This member joins a robot's shoulder to its elbow and carries wires inside. Sizes are given as shoulder / elbow.

- Parallel axes, 228 mm apart. Output faces at 104.5 / 95 mm from the arm's centre plane, facing outward.
- Outputs 71 / 62 mm across, centred over 2 mm. Fourteen M3 screws on 62 / 54 mm: sixteen even places from 11.25°, without 78.75° and 258.75°. Pin of 3 mm at radius 25 / 21 mm, at 0°. Angles run anticlockwise, seen from outside, from the line to the other axis.
- Bearing rings round them, 90 / 80 mm, must turn freely. Seal lips, 96 / 86 mm across, run on the part 13.5 / 12 mm behind the output faces.
- Round the lips, rings on the joints' housings, 109 / 92 mm across, end 1 mm short of the part. At a joint's zero the ring's mark stands at 180°, and the part needs a mark to meet it.
- Lids with 99.5 / 83.5 mm spigots sit on gaskets 30 mm outside those faces. M3 threads at radius 33 mm: ±90° for lids, ±45° for connector brackets.
- 107 Nm peak; splashes.
- 60 a year.

Wires inside and a load of 107 Nm call for a closed hollow beam. I sand-cast it in A356 round one core; machining that passage from solid would mean a second piece and a long joint.

The beam is about 37 mm deep and at least 87 mm wide, with its width in the plane of the arm's bending. With 7 mm walls, 107 Nm makes about 5 MPa in the free beam, or 9 MPa sideways, so strength leaves a wide margin and the section serves stiffness. The broad sides have 2° of draft.

The hubs are 110 and 94 mm across. Each has an 8 mm web for the output screws, a 20 mm hole for the wires and a skirt whose end face meets the seal. Both outputs face the same way, so both seats can be milled in one clamping, which keeps the axes parallel. A small groove on each skirt marks the joint's zero.

The model, in build123d:

```python
"""Upper link."""

import math
from functools import cache
from types import SimpleNamespace
from build123d import *

UPPER_LENGTH = 228
FORE_LENGTH = 305
SLIP = 0.04
LEAD_IN = 0.5
CLEAR = {2: 2.4, 3: 3.4, 4: 4.5, 5: 5.5, 8: 9}
INPUT_BEARING = (20, 32, 7)  # 6804
PRELOAD_ROOM = 1.3
WEB = 6
CAN_FLANGE = 6
CAN_WALL = 3
CAN_BACK = 9.5
FLANGE_T = 6
FLANGE_PILOT = 4
WAVE_SEAT = 6
WINDING = (4.5, 3.5)  # heads, front and rear
BRAKE_L = 11
BRAKE_SPIGOT = 1
NUT_T = 3
READER_POST = 3
BOARD_T = 1.6
MAGNET_RING_T = 2
RING_HUB_L = 5
PIN_D = 3
SKIRT_Z = 11
MARK_ANGLE, MARK_D, MARK_DEPTH, MARK_L = 180, 3, 0.6, 9


def drive_size(**given):
    """The sizes of one drive, and the levels that follow from them."""
    s = SimpleNamespace(**given)
    s.mount_pcd, s.can_d, s.spigot_d = s.bearing_d - 7, s.stator_d + 2 * CAN_WALL, s.bearing_d - 13
    s.flange_d, s.pin_r, s.shield_d, s.plug_d = s.race_d - 1, s.link_pcd / 2 - 6, s.stator_d + 2, math.ceil(s.cup_d + 1)
    s.flange_z = s.bearing_w + 1
    s.out_z, s.boss_z = s.flange_z + FLANGE_T, s.flange_z - FLANGE_PILOT
    s.gear_z = s.boss_z - s.cup_l
    s.web_z = s.gear_z - WEB
    s.head_z, s.step_z = s.web_z + 29.5, s.web_z - CAN_FLANGE
    s.wave_z, s.spring_z = s.gear_z + 0.8, s.gear_z - 5.2 - PRELOAD_ROOM
    s.front_nut_z, s.nose_z = s.wave_z + WAVE_SEAT, s.spring_z - INPUT_BEARING[2]
    s.steady_z = s.front_nut_z + NUT_T + 0.5
    s.stack_z = s.nose_z - 0.5
    s.floor_z = s.stack_z - s.stack - WINDING[1] - 0.5
    s.back_z = s.floor_z - CAN_BACK
    s.rear_z, s.rear_nut_z = s.back_z + BRAKE_SPIGOT, s.back_z - BRAKE_L - MAGNET_RING_T
    s.reader_z = s.back_z - BRAKE_L - READER_POST - BOARD_T
    s.ring_z = s.reader_z - 1
    s.tail_z = s.ring_z - MAGNET_RING_T - RING_HUB_L - LEAD_IN
    s.link_angles = [a for a in ((k + 0.5) * 360 / s.link_holes for k in range(s.link_holes)) if a not in s.flange_angles]
    return s


SHOULDER = drive_size(
    name="Shoulder", size=20, barrel_d=115, end_d=109, bend=80, roll=132, neck=0, cap_d=104, pillar=100, hub_d=110, wall=5,
    bearing_d=90, bearing_bore=54, bearing_w=17.5, race_d=72, link_pcd=62, link_holes=16, flange_angles=(78.75, 258.75),
    cup_d=50.8, cup_l=29, gear_d=70, gear_w=7.5, gear_pcd=62, gear_screws=16, gear_screw_l=12, boss_d=37, boss_pcd=28, boss_m=5, boss_screws=8,
    stator_d=70, stator_bore=42, stack=14, rated=49, peak=107, motor_nm=0.9, brake_nm=1)
ELBOW = drive_size(
    name="Elbow", size=17, barrel_d=98, end_d=92, bend=72, roll=107, neck=23, cap_d=83, pillar=90, hub_d=94, wall=4.5,
    bearing_d=80, bearing_bore=47, bearing_w=16, race_d=63, link_pcd=54, link_holes=16, flange_angles=(78.75, 258.75),
    cup_d=43.2, cup_l=26.5, gear_d=60, gear_w=6.5, gear_pcd=54, gear_screws=16, gear_screw_l=12, boss_d=33, boss_pcd=25, boss_m=4, boss_screws=10,
    stator_d=60, stator_bore=36, stack=11, rated=30, peak=70, motor_nm=0.55, brake_nm=0.6)
WRIST = drive_size(
    name="Wrist", size=14, barrel_d=87, end_d=81, bend=65, roll=112, neck=0, cap_d=82, pillar=80, hub_d=84, wall=4.5,
    bearing_d=70, bearing_bore=38, bearing_w=14, race_d=54, link_pcd=44, link_holes=8, flange_angles=(45, 135, 225, 315),
    cup_d=35.6, cup_l=23.5, gear_d=50, gear_w=6, gear_pcd=44, gear_screws=8, gear_screw_l=10, boss_d=27, boss_pcd=21, boss_m=3, boss_screws=8,
    stator_d=50, stator_bore=33, stack=8, rated=9.4, peak=36, motor_nm=0.27, brake_nm=0.2)
LINK_WEB, LINK_RIM, LINK_WALL, HUB_WALL, LINK_PILOT, LINK_BORE = 8, 30, 7, 5, 2, 20
BEAM_DRAFT = 2  # the broad sides fall away from the parting line
LINK_POST_R = 33
BRACKET_ANGLE = 45
UPPER_ROWS = [
    (95, 0, 133, 0, 51, 0.5, 3.4, 3.4),
    (95, 45, 133, 45, 49.5, 0.5, 3.4, 3.4),
    (91, 114, 129, 114, 45, 0.5, 3.2, 3.2),
    (87, 188, 124, 188, 43.5, 0.5, 3.4, 3.4),
    (87, UPPER_LENGTH, 123.5, UPPER_LENGTH, 43.5, 0.5, 3.4, 3.4)]


def cos(angle):
    return math.cos(math.radians(angle))


def sin(angle):
    return math.sin(math.radians(angle))


def polar(r, angle):
    return r * cos(angle), r * sin(angle)


DOWN = (Align.CENTER, Align.CENTER, Align.MAX)


def ring_of(pcd, angles, z=0, flip=False):
    """Places on a bolt circle; angles may be a count."""
    angles = [k * 360 / angles for k in range(angles)] if isinstance(angles, int) else angles
    return [Pos(*polar(pcd / 2, a), z) * Rot(180 * flip, 0, 0) for a in angles]


def turned(profile):
    """Revolves a half section of (radius, z) about Z."""
    with BuildSketch(Plane.XZ) as half:
        with BuildLine():
            Polyline(*profile, close=True)
        make_face()
    revolve(half.sketch, Axis.Z)


def broken(profile):
    """A half section whose corners marked (radius, z, size) are chamfered."""
    out = []
    for before, here, after in zip(profile[-1:] + profile[:-1], profile, profile[1:] + profile[:1]):
        for other in (before, after) if len(here) > 2 else (None,):
            f = here[2] / math.dist(here[:2], other[:2]) if other else 0
            out.append(tuple(round(p + (q - p) * f, 4) for p, q in zip(here[:2], other or here)))
    return out


def drilled(d, depth):
    Cylinder(d / 2, depth, align=DOWN, mode=Mode.SUBTRACT)


def mark_place(d, angle=MARK_ANGLE):
    """The axis of the cutter that leaves a zero mark in a round face of diameter d."""
    return polar((d + MARK_D) / 2 - MARK_DEPTH, angle)


def zero_mark(plane, d, z, length=MARK_L, angle=MARK_ANGLE):
    with Locations(plane.location * Pos(*mark_place(d, angle), z + length)):
        drilled(MARK_D, length + 1)


def rib(y0, z0, y1, z1, half, widest, full_in, full_out, draft, draw=None):
    """Half a section, on the line from the inner point to the outer one. Fullness 2 is an ellipse, 4 nearly square."""
    inner, outer = Vector(0, y0, z0), Vector(0, y1, z1)
    mid, crown, points = inner + (outer - inner) * widest, (outer - inner).normalized() * half * math.tan(math.radians(draft)), []
    for angle in range(0, 181, 15):
        full, reach = (full_out, outer - mid) if angle < 90 else (full_in, mid - inner)
        r = (abs(cos(angle)) ** full + abs(sin(angle)) ** full) ** (-1 / full)
        points.append(mid + (reach - crown) * r * cos(angle) + crown * math.copysign(1 - r * sin(angle), cos(angle)) + Vector(half * r * sin(angle), 0, 0))
    way, fall = Vector(half * math.radians(15), 0, 0), crown * math.radians(15)
    return Edge.make_spline([draw(p) for p in points] if draw else points, [way - fall, -way - fall], parameters=list(range(13)), scale=False)


def even(rows, count=24):
    """Rows at even steps, on curves that pass through the given ones and never overshoot them."""
    steps = [(math.dist(a[:2], b[:2]) + math.dist(a[2:4], b[2:4])) / 2 for a, b in zip(rows, rows[1:])]
    rates = [[(v - u) / h for u, v in zip(a, b)] for a, b, h in zip(rows, rows[1:], steps)]
    slopes = [rates[0], *([2 * p * q / (p + q) if p * q > 0 else 0 for p, q in zip(a, b)] for a, b in zip(rates, rates[1:])), rates[-1]]
    out = []
    for i in range(count):
        s, k = i * sum(steps) / (count - 1), 0
        while k < len(steps) - 1 and s > steps[k]:
            s, k = s - steps[k], k + 1
        t, h = s / steps[k], steps[k]
        out.append([(1 + 2 * t) * (1 - t) ** 2 * a + t * (1 - t) ** 2 * h * p + t * t * (3 - 2 * t) * b + t * t * (t - 1) * h * q
                    for a, b, p, q in zip(rows[k], rows[k + 1], slopes[k], slopes[k + 1])])
    return out


def inset(rows, wall):
    """The rows of the room that lies one wall inside."""
    out = []
    for k, row in enumerate(rows):
        a, b, moved = rows[max(k - 1, 0)], rows[min(k + 1, len(rows) - 1)], []
        for here, there in ((0, 2), (2, 0)):
            normal = Vector(a[here + 1] - b[here + 1], b[here] - a[here]).normalized()
            side = math.copysign(wall, normal.dot(Vector(row[there] - row[here], row[there + 1] - row[here + 1])))
            moved += [row[here] + side * normal.X, row[here + 1] + side * normal.Y]
        out.append((*moved, row[4] - wall, *row[5:]))
    return out


def skin(rows, wall=0, draft=0, draw=None):
    """A smooth solid through the rows, symmetric about x = 0; with a wall, the room inside it. draw moves the points of its ribs."""
    ribs = [rib(*row, draft, draw) for row in even(inset(rows, wall) if wall else rows, 40 if draw else 24)]
    side = Shell.make_loft([Wire([edge]) for edge in ribs]).face()
    ends = [Face(Wire([edge, edge.mirror(Plane.YZ)])) for edge in (ribs[0], ribs[-1])]
    return Solid(Shell([side, side.mirror(Plane.YZ), *ends])).fix()


@cache
def revolved(*profile):
    with BuildPart() as tool:
        turned(profile)
    return tool.part


def plain(d, z0, z1):
    return revolved((0, z0), (d / 2, z0), (d / 2, z1), (0, z1))


def link_ends():
    """For each link its two ends: the drive's sizes, and a plane that lies out_z behind the output face and whose x points along the beam."""
    return {"upper": ((SHOULDER, Plane((0, SHOULDER.bend, 0), x_dir=(0, 0, 1), z_dir=(0, 1, 0))),
                      (ELBOW, Plane((0, ELBOW.bend, UPPER_LENGTH), x_dir=(0, 0, -1), z_dir=(0, 1, 0)))),
            "fore": ((ELBOW, Plane((0, 0, ELBOW.roll), x_dir=(0, 1, 0), z_dir=(0, 0, 1))),
                     (WRIST, Plane((0, WRIST.bend, FORE_LENGTH), x_dir=(0, 0, -1), z_dir=(0, 1, 0))))}


def hub_room_d(s):
    return s.hub_d - 2 * HUB_WALL


def seat_steps(s):
    """The recess that goes over a drive's bearing and is piloted by its output flange, from the skirt inward."""
    clear, pilot, z = s.bearing_d / 2 + 1, s.flange_d / 2, s.out_z - LINK_PILOT
    return [(clear, SKIRT_Z, LEAD_IN), (clear, z), (pilot, z, LEAD_IN), (pilot, s.out_z), (LINK_BORE / 2, s.out_z, LEAD_IN)]


def hub_profile(s):
    room, web, rim = hub_room_d(s) / 2, s.out_z + LINK_WEB, s.out_z + LINK_RIM
    return broken([*seat_steps(s), (LINK_BORE / 2, web, LEAD_IN), (room, web), (room, rim, LEAD_IN), (s.hub_d / 2, rim), (s.hub_d / 2, SKIRT_Z)])


def hub_posts(s):
    """Threads in a hub's web: two for the lid, two for the connector bracket."""
    return ring_of(2 * LINK_POST_R, (90, -90, BRACKET_ANGLE, -BRACKET_ANGLE), s.out_z + LINK_WEB)


def output_holes(s, plane):
    with Locations(*[plane.location * p for p in ring_of(s.link_pcd, s.link_angles, s.out_z + LINK_WEB)]):
        drilled(CLEAR[3], LINK_WEB)
    with Locations(plane.location * Pos(s.pin_r, 0, s.out_z + LINK_WEB)):
        drilled(PIN_D + SLIP, LINK_WEB)


def beam_room(rows, ends):
    """The cored passage in a beam, which leaves the webs of both hubs standing."""
    with BuildPart() as room:
        add(skin(rows, LINK_WALL, BEAM_DRAFT))
        for s, plane in ends:
            add(plane * plain(s.hub_d, 0, s.out_z + LINK_WEB + 2), mode=Mode.SUBTRACT)
    return room.part


rows = UPPER_ROWS
ends = link_ends()["upper"]

with BuildPart() as link:
    add(skin(rows, draft=BEAM_DRAFT))
    for s, plane in ends:
        add(plane * plain(s.hub_d - 4, 0, s.out_z + LINK_RIM + 1), mode=Mode.SUBTRACT)
        add(plane * plain(s.hub_d + 2, s.out_z + LINK_RIM, s.out_z + LINK_RIM + 20), mode=Mode.SUBTRACT)
        add(plane * revolved(*hub_profile(s)))
    add(beam_room(rows, ends), mode=Mode.SUBTRACT)
    for s, plane in ends:
        output_holes(s, plane)
        zero_mark(plane, s.hub_d, SKIRT_Z)
        with Locations(*[plane.location * p for p in hub_posts(s)]):
            drilled(3, LINK_WEB + LINK_PILOT)

result = link.part
```
